This part holds the servo that turns a small desktop robot arm, and stands on four standoffs above the base. Take the middle of the servo case as datum. The case is 23 × 12.5 mm and passes up through the part; its ears, 32 mm across, bear against the underside, and a collar below them is drawn up by two M3 screws at 9.7 mm to either side of the case's long axis. The standoffs are 4.7 mm hexagons tapped M3, on a 43.6 mm square about the datum, with pan heads of 5.6 mm above. Outside its hub, the turret comes lowest at the tips of its horn screws, which sweep past 10.9 mm above the ears' seat. The arm brings a tipping moment of 0.11 N m and a stall torque of 0.13 N m. The base below has a 50 mm square opening whose waste may be used. Indoor use; 3,000 a year.

Everything here lies in one plane, so I laser-cut it from 3 mm plywood. The loads are small: 0.11 N m over a 43.6 mm spacing is about 2.5 N per pair of standoffs.

I make it 49.6 mm square with 2 mm corners. That puts the edge 3.0 mm from the standoff holes' centres, just enough to carry the 2.8 mm radius of a screw head, and the piece is still small enough to come out of the base's 50 mm waste.

The window is 23.2 × 12.7 mm, 0.2 mm over the case, so its edges take the turning reaction, and the ears the clamping and the tipping moment. The two collar holes are 3.2 mm and leave 1.75 mm of wood to the window. With 2.4 mm screw heads the plate reaches 5.4 mm above the ears' seat, 5.5 mm clear of the turret.

CAD program (FreeCAD, mm):

```python
"""Yaw plate."""

import FreeCAD as App
import Part
from FreeCAD import Vector

T = 3  # plywood
PLAY = 0.2  # of the window over the servo case, in length and in width
M3_HOLE = 3.2
SERVO_L = 23
SERVO_W = 12.5
COLLAR_HOLES = 19.4
OPENING, OPENING_R = 50, 2
YAW_PLATE = OPENING - 0.4  # sized to nest in the opening, but cut by a program of its own
POST_PITCH = 43.6


def holes(points, d=M3_HOLE):
    return [Part.makeCylinder(d / 2, T + 2, Vector(x, y, -1)) for x, y in points]


def mortise(x, y, length, height):
    length, height = length + PLAY, height + PLAY
    return Part.makeBox(length, height, T + 2, Vector(x - length / 2, y - height / 2, -1))


def servo_window(x=0, y=0):
    return mortise(x, y, SERVO_L, SERVO_W)


def collar_holes(x=0, y=0):
    return holes([(x, y + j * COLLAR_HOLES / 2) for j in (-1, 1)])


plate = Part.makeBox(YAW_PLATE, YAW_PLATE, T, Vector(-YAW_PLATE / 2, -YAW_PLATE / 2, 0))
corners = [e for e in plate.Edges if e.BoundBox.ZLength > T / 2]
plate = plate.makeFillet(OPENING_R, corners)

post_holes = holes([(i * POST_PITCH / 2, j * POST_PITCH / 2) for i in (-1, 1) for j in (-1, 1)])
plate = plate.cut([servo_window()] + collar_holes() + post_holes)

result = plate
Part.show(result)
```
